A thyristor's gate, a 1.4 mm square contact on top of a 10 x 10 x 0.4 mm chip, needs a connection to a pad on the ceramic beside it, for firing pulses under 1 A. Measured from the chip's centre and underside, the gate is centred at (-3.3, -3.3), and the pad covers x = -5.5 to 0.5, y = -9 to -6.5 at height 0. The chip's rim at y = -5 and the copper just beyond it carry up to 1200 V against the gate, so 0.7 mm must stay free round them, filled with gel. Yearly need: 400,000.

Current decides nothing here: 1 A in a ribbon of 1 x 0.3 mm is 3.3 A/mm². The size comes from the gate and from handling. A width of 1 mm leaves 0.2 mm of the contact free on each side for solder.

The link runs straight out from the gate. It lies flat on the contact, rises at 45° from 3.8 mm off the chip's centre, passes 1.0 mm above the chip's rim (0.8 mm from it at the slope), and comes down at 45° onto the pad. It ends at 8.5 mm, 0.5 mm short of the pad's far edge.

Both feet are flat, so that solder holds them over a full face. Copper ETP ribbon, sheared and arched on a multi-slide, gives this shape with almost no scrap. The inner bend radius is one thickness, 0.3 mm.

The model, in build123d:

```python
"""Gate link, turned half round from the brief: +Y here is the brief's -Y, and X = 0 is the gate's middle, at the brief's x = -3.3. Heights count from the chip's underside in both."""

from build123d import *

CHIP_T = 0.4
CATHODE_W = 8
GATE_W = 1.4
LINK_W, LINK_T, LINK_BROW, LINK_END = 1, 0.3, 5.6, 8.5
ARCH_Y, ARCH_H = 3.8, 1  # the link arches over the chip's edge
GATE_AT = (CATHODE_W - GATE_W) / 2


def strip_section(path, thickness, radius):
    """Side view of a strip that is bent along a centre line."""
    with BuildSketch(Plane.YZ) as section:
        with BuildLine():
            FilletPolyline(*path, radius=radius + thickness / 2)
        trace(line_width=thickness)
    return section.sketch


def rise(start, thickness):
    """Centre line along the chip's top, and up from it at 45 degrees."""
    on_chip = CHIP_T + thickness / 2
    return (start, on_chip), (ARCH_Y, on_chip), (ARCH_Y + ARCH_H, on_chip + ARCH_H)


def fall(brow, end, thickness):
    """Centre line from the arch's top, down at 45 degrees, and along the copper."""
    low, drop = thickness / 2, CHIP_T + ARCH_H
    return (brow, low + drop), (brow + drop, low), (end, low)


LINK_PATH = (*rise(GATE_AT - GATE_W / 2, LINK_T), *fall(LINK_BROW, LINK_END, LINK_T))

with BuildPart() as link:
    extrude(strip_section(LINK_PATH, LINK_T, LINK_T), LINK_W / 2, both=True)

result = link.part
```
